- 50,000 a year, for the volume counter of a hand-held pipette. It closes the counter's frame and stops the thumbwheel one turn below zero.
- Heights are from the frame's rim, on the drums' axis.
- Frame: 15.4 mm bore, open at the rear over 7.4 mm. On each side is an eye 3.3 mm wide, from -2.5 to -1.05. At the front a tongue must be free to spring inward.
- Top drum: its upper face is at -2.7.
- Pinion pin: 1.5 mm, 8.4 mm behind the axis, top at -0.9. It must stay upright and captive.
- Volume screw: 8 mm, turning and sliding through the middle.
- Thumbwheel: rim 14.4 to 17.2 mm across, to be stopped at +1.8 with 300 N.
- Handle round it: 18.6 mm bore, with a 7.2 mm wide slot at the rear.
- Indoors, 4 to 40 °C.

The 300 N from the wheel must go into the frame, not into the snaps. A flange 18.4 mm across and 1.8 mm thick rests on the frame's rim, and the wheel lands on it over about 62 mm², or 5 MPa. The catches only resist lifting. I mould the cover in polycarbonate, which is tough enough for that blow.

A spigot 2.3 mm deep centres the cover in the frame and stays 0.4 mm above the top drum. Two catches, 3 mm wide, bite about 0.35 mm into the eyes. The flange is notched above each one, so the mould's core reaches the catch's upper face and no side slide is needed.

At the rear a lug reaches into the handle's slot and holds the pin in a blind hole, with 0.3 mm to spare above it. At the front the spigot is cut back to 6.3 mm from the axis, because the frame's tongue needs that room to bend. The centre hole is 8.2 mm, 0.1 mm clear of the screw all round.

The part in build123d (millimetres):

```python
"""Counter cover. It stops the wheel one turn below zero."""

from math import radians, tan
from build123d import *

DRAFT = 0.55
LEAN = tan(radians(DRAFT))
BASE = (Align.CENTER, Align.CENTER, Align.MIN)
PITCH = 0.8
TURNS = 20
SPARE_TURNS = 1
STROKE = TURNS * PITCH
OVERRUN = SPARE_TURNS * PITCH
DECK = 38.5
SLOT_W = 6.6
MODULE = 0.6
DRUM_TEETH = 20
PINION_TEETH = 8
DRUM_BORE = 8.2
AXLE_L = 20
AXLE_HOLE = 1.55
AXLE_FLOOR = 1
AXLE_X = MODULE * (DRUM_TEETH + PINION_TEETH) / 2
FRAME_D = 18
FRAME_H = 21.9
FRAME_BORE = 15
COVER_SPIGOT = 2.3
CATCH_W = 3
CATCH_DROP = 1.2
HANDLE_Z = 163.5
WHEEL_Z = 242.5
FRAME_Z = HANDLE_Z + DECK
COVER_T = WHEEL_Z - STROKE - OVERRUN - FRAME_Z - FRAME_H


def outline(*corners, plane=Plane.XZ):
    """A sketch through corners (u, v), or (u, v, radius) where it is rounded."""
    with BuildSketch(plane) as sketch:
        Polygon(*[c[:2] for c in corners], align=None)
        for u, v, radius in (c for c in corners if len(c) > 2):
            fillet(sketch.vertices().sort_by_distance((u, v, 0))[0], radius)
    return sketch.sketch


def wedge(x0, x1, width, z0, z1):
    """A rectangular core or rib, of these sizes at z0, that narrows toward z1."""
    less = 2 * LEAN * abs(z1 - z0)
    ends = [Pos((x0 + x1) / 2, 0, z) * Wire.make_rect(x1 - x0 - s, width - s) for z, s in ((z0, 0), (z1, less))]
    return Solid.make_loft(ends, ruled=True)


r, plug, bore = FRAME_D / 2 + 0.2, FRAME_BORE / 2 + 0.1, DRUM_BORE / 2
barb = Pos(plug, 0) * outline((-0.5, -COVER_SPIGOT), (-0.15, -COVER_SPIGOT), (0.45, -CATCH_DROP - 0.2), (0.45, -CATCH_DROP), (-0.5, -CATCH_DROP))
catch = extrude(barb, amount=CATCH_W / 2, both=True)
with BuildPart() as cover:
    revolve(outline((bore, -COVER_SPIGOT), (plug, -COVER_SPIGOT), (plug, 0), (r, 0), (r, COVER_T),
                    (bore + 1.6, COVER_T), (bore + 1.5, 0, 0.5), (bore, 0)))
    with PolarLocations(0, 2, 90):  # two catches, each under a notch in the flange
        add(wedge(plug - 0.15, r + 1, CATCH_W + 0.1, COVER_T, -CATCH_DROP), mode=Mode.SUBTRACT)
        add(catch)
    with Locations((AXLE_X, 0, -COVER_SPIGOT)):
        Cylinder(SLOT_W / 2 - 0.1, COVER_SPIGOT + COVER_T, align=BASE)
        Cylinder(AXLE_HOLE / 2, AXLE_FLOOR + AXLE_L + 0.3 - FRAME_H + COVER_SPIGOT, align=BASE, mode=Mode.SUBTRACT)
    with Locations((-plug, 0, -COVER_SPIGOT)):  # room for the frame's tongue to spring back
        Box(2.6, FRAME_D, COVER_SPIGOT, align=BASE, mode=Mode.SUBTRACT)

result = cover.part
```
